One side of a small rover's body carries its emergency stop button, and this panel closes that side and holds the button. The body's two plates, each 1.9 mm thick, are 36 mm apart, and the free side between two legs is 100 mm long. Behind it stand the two legs' servo mounts. Their sides run inward and toward each other at 60° to the panel's outer face, on lines that meet that face 48.5 mm to either side of its middle.

Take the middle of the panel's outer face as datum. Both plates have 3.4 mm holes 26 mm to either side of it and 8 mm inward. Screws can come only from above, through the upper plate; the lower plate lies on the bench while the body is built up.

The button has a 16 mm threaded neck, a 20 mm flange outside, a nut 18 across flats inside, and reaches 24 mm in. It sits at the datum and gets struck by hand. Indoor use with dust. Three a year.

The button is struck by hand, so the wall must be backed by both plates. The panel is 36 high, the full gap, and 3 thick, with a 16.2 hole for the neck.

Two ribs, 7 wide and full height, stand behind the wall at ±26. Each has a 2.3 pilot, 9 deep, for a thread-forming screw from above. Below, where no screw can be reached, each ends in a tapered peg, 3.1 down to 2.5, that drops into the plate's 3.4 hole. The ribs stand 45 apart inside, which leaves the nut room to turn.

It is 96 long outside, and its ends slope in at 60° like the servo mounts, so it slips in between the legs with 0.4 to spare at each end. I print it in PETG lying on its outer face: the visible side comes out flat, and the ribs grow upward without support. Only the two pegs, which stick out 1.7 sideways above the bed, need some under them.

The part in FreeCAD (millimetres):

```python
"""Power panel. The origin is the middle of its outer face; y points up, and z into the body."""

import math
import FreeCAD as App
import Part
from FreeCAD import Vector

PILOT = 2.3
LEAD_IN = 0.3
BODY_GAP = 36
BODY_APOTHEM = 113
PANEL_L = 96
PANEL_T = 3
PANEL_SCREW_R, PANEL_SCREW_PITCH = 105, 52
STOP_HOLE = 16.2
PANEL_SCREWS = [(PANEL_SCREW_R, y) for y in (-PANEL_SCREW_PITCH / 2, PANEL_SCREW_PITCH / 2)]


def seat(d, mouth, end, x, z):
    """A bore with a lead-in at its mouth."""
    start = Vector(x, mouth, z)
    direction = Vector(0, math.copysign(1, end - mouth), 0)
    bore = Part.makeCylinder(d / 2, abs(end - mouth), start, direction)
    lead_in = Part.makeCone(d / 2 + LEAD_IN, d / 2, LEAD_IN, start, direction)
    return bore.fuse(lead_in)


def panel_blank():
    """A wall on its outer face, with two ribs that take a screw from above and end in a peg below."""
    depth = BODY_APOTHEM - PANEL_SCREW_R
    ribs = [(y, depth) for _, y in PANEL_SCREWS]
    y0 = -BODY_GAP / 2
    top = PANEL_L / 2 - PANEL_T / math.tan(math.radians(60))
    section = Part.makePolygon([
        Vector(-PANEL_L / 2, y0, 0),
        Vector(PANEL_L / 2, y0, 0),
        Vector(top, y0, PANEL_T),
        Vector(-top, y0, PANEL_T),
        Vector(-PANEL_L / 2, y0, 0),
    ])
    blank = Part.Face(section).extrude(Vector(0, BODY_GAP, 0))
    for x, z in ribs:
        rib = Part.makeBox(7, BODY_GAP, depth + 3.5 - PANEL_T, Vector(x - 3.5, y0, PANEL_T))
        peg = Part.makeCone(3.1 / 2, 2.5 / 2, 1.7, Vector(x, y0, z), Vector(0, -1, 0))
        blank = blank.fuse(rib).fuse(peg)
        blank = blank.cut(seat(PILOT, BODY_GAP / 2, BODY_GAP / 2 - 9, x, z))
    return blank


panel = panel_blank().cut(Part.makeCylinder(STOP_HOLE / 2, PANEL_T))

result = panel.removeSplitter()
Part.show(result)
```
